A plastic tank sits on the aluminium header of a truck radiator, and this part keeps the coolant in between them. It lies in a trough that runs round the header, with corner centres at (±329, ±17.5) mm from the middle. The trough's outer wall lies 37.0 from the long centre line. Its inner wall lies at 30.4 at the floor and leans inward to 29.6 at 2.8 above it; the floor's corners have a radius of 1.25. Once the tank is fixed, its flat foot stands 2.8 above the floor and can shift 0.3 sideways. Half-glycol coolant presses with 2 bar, between -40 and 110 °C. Plastic and metal grow differently, so the seal must keep pushing. 40,000 are needed a year.

EPDM stands both hot glycol and frost, and a soft grade of about 50 Shore A follows the foot as it moves. I mould the ring in one piece, since a joint in a cord would be one more place to leak.

It is 4 high, so the closed gap of 2.8 squeezes it by 30%. Rubber hardly changes its volume, so the trough needs spare room: the section of about 15 mm² fills some 82% of the space under the foot. Its width is 4.6.

The inside follows an outline 30.1 from the centre line, a little tighter than the wall at the floor, so the ring hugs that wall while the tank comes down. All four edges of the section are rounded by 1.9. Compression moulding suits this even section, with the mould parted at half height, so that no flash lies on a sealing face.

The part in FreeCAD (millimetres):

```python
"""Gasket. Endless ring, drawn at its free height"""

import FreeCAD as App
import Part
from FreeCAD import Vector

CORNER_X, CORNER_Y = 329, 17.5  # centres of the corners
GASKET_IN = 30.1
GASKET_W = 4.6
GASKET_H = 4
GASKET_R = 1.9


def plan(half):
    """The rounded outline of that half width."""
    centres = Part.makePolygon([
        Vector(-CORNER_X, -CORNER_Y, 0),
        Vector(CORNER_X, -CORNER_Y, 0),
        Vector(CORNER_X, CORNER_Y, 0),
        Vector(-CORNER_X, CORNER_Y, 0),
        Vector(-CORNER_X, -CORNER_Y, 0),
    ])
    return Part.Face(centres.makeOffset2D(half - CORNER_Y))


opening = plan(GASKET_IN).extrude(Vector(0, 0, GASKET_H))

gasket = plan(GASKET_IN + GASKET_W).extrude(Vector(0, 0, GASKET_H)).cut(opening)
rims = [e for e in gasket.Edges if abs(e.Vertexes[0].Z - e.Vertexes[-1].Z) < 1e-6]
gasket = gasket.makeFillet(GASKET_R, rims)

result = gasket
Part.show(result)
```
